The grille closes a window low in a robot's nose: air must pass, and fingers must stay away from the scanner and castor behind. It sits in a plastic frame with an opening 120 mm wide and 64 high, open at the top. From the middle of the opening's foot, in the plane of the grille's front, a bead on the frame laps over 2.5 mm at each side and 4.5 at the foot. The frame's side walls run 19 back and have 3.4 mm screw holes 13 behind the front, at heights 15 and 49; screws enter from outside these walls. A scanner 60 wide stands 17 behind the front. Expect rain, road dirt and an occasional shoe. Make 50 a year.

A shoe may hit it, so I choose metal: 1.5 mm 5052 sheet, laser cut, with a wing folded back at each end. It is tumbled to take off the burrs and powder coated against the wet.

The face fills the 120 x 64 opening but for 0.25 at each side. It is 119.5 wide over the wings, because a sheet 120 wide grows by about 0.15 with the powder coat and jams between the frame's walls. Coated, this one leaves 0.35 in all, and the screws draw the wings out against the walls. Ten upright slots, 40 x 5, stand 10.8 apart. Five millimetres keeps fingers out, and the 5.8 mm bars between are wider than the gaps. The outermost slots end 8.65 from the sides, clear of the bends and of the bead that hides the edge.

The wings reach 19 back, along the frame's walls, and leave the middle free for the scanner. Each has two M3 clinch nuts, because the screws come from outside and no hand fits behind the face. With the fixings in the wings, no screw shows in front.

The model, in CadQuery:

```python
"""Grille.

The origin is the robot's, on the floor under the middle of its drive axle; z points up and the nose to -y.
The middle of the opening's foot, in the plane of the grille's front, lies at (0, -350, 107).
"""

import cadquery as cq

SLOT_Z = 171
GRILLE_HALF, GRILLE_Y, GRILLE_LOW, GRILLE_T = 60, 350, 107, 1.5
GRILLE_PLAY = 0.25  # at each side of the opening, with room for the powder coat
GRILLE_SLOTS, GRILLE_PITCH, GRILLE_SLOT, GRILLE_SLOT_Z = 10, 10.8, (40, 5), 138
WING_END, WING_SCREW_Y, WING_SCREW_Z = 331, 337, (122, 156)
CLINCH = {3: (4.2, 6.3, 1.5), 4: (5.4, 7.9, 2), 5: (6.4, 8.7, 2)}  # hole, body, height


def block(half, front, radius):
    """A block from the front to the wings' ends, with its upright front edges rounded."""
    return (
        cq.Workplane("XY", origin=(0, -front, GRILLE_LOW))
        .box(2 * half, front - WING_END, SLOT_Z - GRILLE_LOW, centered=(True, False, False))
        .edges("|Z and <Y")
        .fillet(radius)
    )


x = GRILLE_HALF - GRILLE_PLAY
grille = block(x, GRILLE_Y, 2 * GRILLE_T).cut(block(x - GRILLE_T, GRILLE_Y - GRILLE_T, GRILLE_T))

slots = (
    cq.Workplane("XZ", origin=(0, -GRILLE_Y, GRILLE_SLOT_Z))
    .rarray(GRILLE_PITCH, 1, GRILLE_SLOTS, 1)
    .slot2D(*GRILLE_SLOT, angle=90)
    .extrude(-GRILLE_T)
)
wing_screws = (
    cq.Workplane("YZ")
    .pushPoints([(-WING_SCREW_Y, z) for z in WING_SCREW_Z])
    .circle(CLINCH[3][0] / 2)
    .extrude(GRILLE_HALF, both=True)
)

result = grille.cut(slots).cut(wing_screws)
```
